Owners lash the stern of their boat to the trailer with a 50 mm webbing strap on each side. The strap needs something to pass through at each side rail.

- The rail's outer face is flat and upright, 76.2 mm high with 5 mm corner radii. Take its mid-height, 4009 mm behind the hitch ball, as the datum.
- The strap, 50 mm wide, must thread through from above and come back up outside. Its end hook, up to 40 mm deep, must pass too.
- Strap pull: up to 2.5 kN, upward.
- Along the rail there is room from 290 mm ahead of the datum, where the fender's bracket ends, to 110 mm behind it, where a lamp's arm begins. Stay within 200 mm of the rail's face.
- Wet, salty and outdoors; no water may stand in it.
- Two per trailer, 2,000 a year.

A hat section welded to the rail makes a loop that is open above and below, so the strap threads straight down and water runs out. It is laser-cut from 3 mm S235, bent on the brake and galvanised with the rail.

The hat is 70 mm wide and 46 mm deep outside. That leaves 64 × 43 mm inside for the 50 mm strap and its 40 mm hook. Flanges of 24 mm on each side lie on the rail for welding, and the height matches the rail's 76.2 mm.

The strap pulls on the web edge-on. Taken as a 64 mm beam, 2.5 kN gives 2500 × 64 / 4 = 40 N·m, about 17 MPa with its holes allowed for. The web has two 9 mm holes, one above the other, 41 mm apart.

The strap turns round the web's upper and lower edges. Bare, these are square laser cuts in 3 mm sheet, and under load on the road they can chafe it through and free the stern. So a 10 mm round bar of S235 runs along each of these edges, flush with the web's inner face and welded from outside before galvanising. The strap then turns on a 5 mm radius, and the 43 mm inside stays clear for the hook. The bars are 70 mm long, as wide as the hat, so that a strap that slides to one side of the 64 mm opening still lies on them. They bring the loop to 53 mm deep and 94 mm high.

The lower bar takes the pull 3.5 mm outside the middle of the web's sheet. That bends the sheet with 2500 × 3.5 = 8.75 N·m, at most about 100 MPa over the web's 58 mm flat, against a yield of 235 MPa.

The model, in CadQuery:

```python
"""Rear pocket."""

import cadquery as cq

THIN = 3
HALF_INCH = 25.4 / 2
CLEAR = {6: 6.6, 8: 9, 10: 11, HALF_INCH: 13.5}  # clearance holes, ISO 273
RAIL = (38.1, 76.2, 2.5, 5)
POCKET_DEPTH, POCKET_HOLES = 46, 41
BAR_D, BAR_BITE = 10, 1  # round bar, and how far its weld sinks it toward the web's edge
REAR_POCKET = (4009, 70, 24, 24)


def make_pocket(w, ahead, behind, holes=()):
    """A hat section that stands out toward +y."""
    x, y = w / 2, POCKET_DEPTH
    pocket = (
        cq.Workplane("XY")
        .polyline([
            (-x - ahead, 0), (-x + THIN, 0), (-x + THIN, y - THIN),
            (x - THIN, y - THIN), (x - THIN, 0), (x + behind, 0),
            (x + behind, THIN), (x, THIN), (x, y),
            (-x, y), (-x, THIN), (-x - ahead, THIN),
        ])
        .close()
        .extrude(RAIL[1] / 2, both=True)
    )
    # inside of the bends, then outside
    pocket = (
        pocket.edges("|Z")
        .filter(lambda e: abs(e.Center().x) < x + 1 and THIN / 2 < e.Center().y < y - THIN / 2)
        .fillet(THIN)
    )
    pocket = (
        pocket.edges("|Z and (<Y or >Y)")
        .filter(lambda e: abs(e.Center().x) < x + 1)
        .fillet(2 * THIN)
    )
    drills = (
        cq.Workplane("XZ")
        .pushPoints([(0, POCKET_HOLES / 2), (0, -POCKET_HOLES / 2), *holes])
        .circle(CLEAR[8] / 2)
        .extrude(-POCKET_DEPTH - THIN)
    )
    # the strap turns on these, not on the web's cut edges; they lie flush with its inner face
    bars = (
        cq.Workplane("YZ")
        .pushPoints([(y - THIN + BAR_D / 2, side * (RAIL[1] / 2 + BAR_D / 2 - BAR_BITE)) for side in (-1, 1)])
        .circle(BAR_D / 2)
        .extrude(x, both=True)
    )
    return pocket.cut(drills).union(bars)


result = make_pocket(*REAR_POCKET[1:])
```
